One gearmotor turns both wheels on its side of a 454 g robot, and this part passes its torque to two toothed belts: 0.05 N m rated, 0.12 peak. Heights are in mm along the motor shaft, outward from the part's inner end.

- Shaft: 4 mm, ending at 11.8, with a flat 1.5 from the axis between 3.8 and 10.6.
- Belts: S3M, 3 mm pitch, 4 wide, 0.9 thick over the teeth. Their middles run at 3.05 and 8.35, and they lead to 24-tooth wheels that must turn at the shaft's speed.
- Surroundings: up to height 4 it turns in a channel of 14 half-width, whose floor is at -0.5. The robot's bottom plate closes the channel's lower side, also up to height 4, at 12.5 from the axis. The tyres come within 22.9 of the axis.

It must come off for a belt change, and the belts must not wander off it. Eight a year.

Equal speed means 24 teeth here too, on a radius of 11.08 mm. The peak pull is only 0.12 / 0.0115 = 10 N, so PA12 is strong enough, and powder printing forms the teeth without a cutter. The bore is reamed to 4 mm afterwards, so that it runs true.

Each track is 4.5 mm wide for the 4 mm belt. The inner and middle flanges have a radius of 12.1 mm, just above the belt's back at 11.98, and clear the channel's sides by 1.9 mm. The inner one clears the bottom plate by only 12.5 - 12.1 = 0.4 mm; no belt passes through there, so the pulley is drawn off together with its inner belt. The outer flange is a disc 25.8 mm across and 1.2 mm thick, which also closes the hollow between hub and rim.

An M3 set screw on the shaft's flat carries the torque. A thread in nylon would wear with each belt change, so the screw runs in a steel nut, which slides into a slot from the inner end. The screw's hole passes through the outer track, but its 6 mm length ends 7.5 mm from the axis, well below the belt.

The part in build123d (millimetres):

```python
"""Drive pulley. Two tracks; the outer flange is the disc between the wheels. The set screw lies along +X."""

from build123d import *

UNDER_TOP = (Align.CENTER, Align.CENTER, Align.MAX)
TEETH = 24
PLAY = 0.15  # a side, round the nut
SHAFT_D = 4
PULLEY_R, GROOVE_R = 11.08, 1  # S3M
FLANGE_R = 12.1
FLANGE_T = 0.8
TRACK_W = 4.5
REAR_TRACK = FLANGE_T
FRONT_TRACK = REAR_TRACK + TRACK_W + FLANGE_T
RIM_Z = FRONT_TRACK + TRACK_W
SET_SCREW_Z = 7
SET_NUT_R = 6.2
M3_NUT = (5.5, 2.4)  # ISO 4032: flats, height
WEB_T = 1.2
DISC_D = 25.8
HUB_R = 8.7
CLEAR = {2: 2.4, 3: 3.4, 4: 4.5}


def behind(x, y, z):
    """A place on a face that looks toward +X, with its own X along Y and its own Y along Z."""
    return Plane((x, y, z), x_dir=(0, 1, 0), z_dir=(1, 0, 0)).location


def block(xs, ys, zs, mode=Mode.ADD):
    """A box between two x, two y and two z."""
    with Locations((min(xs), min(ys), min(zs))):
        Box(abs(xs[1] - xs[0]), abs(ys[1] - ys[0]), abs(zs[1] - zs[0]), align=Align.MIN, mode=mode)


def outline(points, plane=Plane.XZ):
    with BuildSketch(plane) as sketch:
        with BuildLine():
            Polyline(*points, close=True)
        make_face()
    return sketch.sketch


def turned(points, mode=Mode.ADD):
    """A body of revolution about Z through points (r, z)."""
    revolve(outline(points), Axis.Z, mode=mode)


def blind_hole(d, depth):
    Cylinder(d / 2, depth, align=UNDER_TOP, mode=Mode.SUBTRACT)


def belt_teeth(z, wide=TRACK_W):
    """The grooves of one S3M track."""
    with BuildSketch(Plane.XY.offset(z)) as grooves:
        with PolarLocations(PULLEY_R - 0.2, TEETH):
            Circle(GROOVE_R)
    extrude(grooves.sketch, amount=wide, mode=Mode.SUBTRACT)


middle, top, bore = REAR_TRACK + TRACK_W, RIM_Z + WEB_T, SHAFT_D / 2
with BuildPart() as pulley:
    turned([(bore, 0.3), (bore + 0.3, 0), (4, 0), (4, RIM_Z), (HUB_R, RIM_Z), (HUB_R, 0), (FLANGE_R, 0), (FLANGE_R, REAR_TRACK),
            (PULLEY_R, REAR_TRACK), (PULLEY_R, middle), (FLANGE_R, middle), (FLANGE_R, FRONT_TRACK), (PULLEY_R, FRONT_TRACK),
            (PULLEY_R, RIM_Z), (DISC_D / 2, RIM_Z), (DISC_D / 2, top), (bore, top)])
    for track in (REAR_TRACK, FRONT_TRACK):
        belt_teeth(track)
    # Slot for the set screw's nut
    slot = M3_NUT[0] / 2 + PLAY
    block((bore + 1, HUB_R + 0.5), (-slot - 1.2, slot + 1.2), (0, RIM_Z))
    with BuildSketch(Plane.YZ.offset(SET_NUT_R)):
        with Locations((0, SET_SCREW_Z)):
            RegularPolygon(slot, 6, major_radius=False, rotation=90)
            Rectangle(2 * slot, SET_SCREW_Z, align=(Align.CENTER, Align.MAX))
    extrude(amount=-M3_NUT[1] - 2 * PLAY, mode=Mode.SUBTRACT)
    with Locations(behind(FLANGE_R, 0, SET_SCREW_Z)):
        blind_hole(CLEAR[3], FLANGE_R)

result = pulley.part
```
